- Divides a small two-stroke's silencer into two chambers, and closes the inner end of the outlet pipe.
- The silencer is a tube of 35.7 mm bore. The outlet pipe lies on its axis, 15.9 mm outside and 13.5 mm inside. Both are 6061 aluminium.
- Gas must pass from the first chamber to the second round the outside of the pipe, and enters the pipe further on through holes in its side.
- The passage should be no tighter than the pipe's own bore.
- It goes in from the end of the tube, already fixed to the pipe.
- Runs at an estimated 260 °C in pulsing exhaust gas.
- 40 a year.

The pipe's bore is 143 mm², so the baffle must pass at least that. Six 6 mm holes give 170 mm².

They sit on a 25.6 mm circle, midway between the pipe and the rim. That leaves 1.9 mm of metal on each side: inside for the weld to the pipe, outside so that the edge doesn't burn or crack through. The middle stays plain and shuts the pipe's end.

The disc is 35.4 mm across, 0.15 mm clear of the tube all round. It slides in with the pipe, and little gas leaks past the edge.

I use 6061, since it has to be welded to a 6061 pipe, in 1.52 mm sheet. One laser cut makes the outline and the holes, and nothing needs bending or machining afterwards.

The model, in FreeCAD:

```python
"""Baffle."""

import math
import FreeCAD as App
import Part
from FreeCAD import Vector

THIN_SHEET = 1.52
CAN_D = 38.1
CAN_WALL = 1.2
GAS_HOLE = 6
BAFFLE_HOLES = 6


def polar(r, angle, z=0):
    return Vector(r * math.cos(math.radians(angle)), r * math.sin(math.radians(angle)), z)


def bore(points, d, depth):
    """Plain holes that go up from the points."""
    return [Part.makeCylinder(d / 2, depth, p) for p in points]


baffle = Part.makeCylinder((CAN_D - 2 * CAN_WALL - 0.3) / 2, THIN_SHEET)
baffle = baffle.cut(bore([polar(12.8, 360 * k / BAFFLE_HOLES) for k in range(BAFFLE_HOLES)], GAS_HOLE, THIN_SHEET))

result = baffle
Part.show(result)
```
